Each side of a toy robot's head carries a round, fixed ear. A one-year-old will pull it, press it and bite it.

Requirements, measured along the ear's axis from the head's outer face:
- The wall is 2 mm thick with a 22.2 mm hole. The head splits across the hole's diameter, so the ear can be laid in from inside.
- Inside, two opposite ribs, each 1.4 mm thick, have their faces 3.7 mm in. The head's side and the ribs' faces have draft: 12 mm from the seam, the wall's inner face is 2.13 mm in and the ribs' faces are 3.67 mm in, both counted from the outer face at the seam. The ribs start 8.6 mm from the axis. Within 12.3 mm of the axis, the space in front of them is free.
- It must not come out when pulled; by itself it would be a choking hazard.
- 100 N pressed inward.
- Rounded outside, and visibly an ear from across a room.
- 200,000 a year, two to a toy.

Pull and push both end on one flange. It is 24.2 mm across, larger than the 22.2 mm hole, and 1.3 mm thick, so it lies between the wall and the ribs with 3.67 − 2.13 − 1.3 = 0.24 mm of play where draft brings them closest. No glue or screw is needed.

Pressed with 100 N, it bears on the two ribs over 2 × 2.7 × 1.4 = 7.6 mm², or 13 MPa, which ABS takes.

Outside, a 22 mm step 3.9 mm high carries a 16.5 mm domed cap that reaches 7 mm. A 2 mm radius rounds the step, and 1.2 mm the cap. The ear is hollow from behind with walls of about 1.6 mm, so the visible dome doesn't sink as it cools. Everything draws straight along the axis, and a plain two-part mould, parted under the flange, is enough.

CAD program (CadQuery, mm):

```python
"""Ear."""

import math
import cadquery as cq

WALL = 2
DRAFT = 0.6
PLAY = 0.2  # running clearance of moulded pieces
EAR_D, EAR_CAP_D, EAR_STEP, EAR_H = 22, 16.5, 3.9, 7
EAR_FLANGE = (24.2, 1.3)


def post(d, z0, z1, lean=DRAFT):
    """An upright round of diameter d at z0, drafted thinner toward z1."""
    height = z1 - z0
    top_r = d / 2 - height * math.tan(math.radians(lean))
    return cq.Workplane(obj=cq.Solid.makeCone(d / 2, top_r, height, cq.Vector(0, 0, z0)))


def cap(r, foot, top, crown, edge, lean=DRAFT):
    """A domed cap: a drafted wall from foot, an edge radius, and a crown that reaches top."""
    dome = cq.Workplane("XY").sphere(crown).translate((0, 0, top - crown))
    return (
        post(2 * r, foot, top + 1, lean)
        .intersect(dome)
        .faces("%CONE")
        .edges(">Z")
        .fillet(edge)
    )


foot = -WALL - PLAY - EAR_FLANGE[1]
ear = (
    post(EAR_D, foot, EAR_STEP)
    .faces(">Z")
    .edges()
    .fillet(2)
    .union(cap(EAR_CAP_D / 2, EAR_STEP - 1, EAR_H, 24, 1.2, 3))
    .union(post(EAR_FLANGE[0], foot, foot + EAR_FLANGE[1]))
    .cut(post(EAR_D - 3.2, foot, EAR_STEP - 1.7))
    .cut(cap(EAR_CAP_D / 2 - 1.6, EAR_STEP - 2, EAR_H - 1.6, 22.4, 0.5, 3))
)

result = ear
```
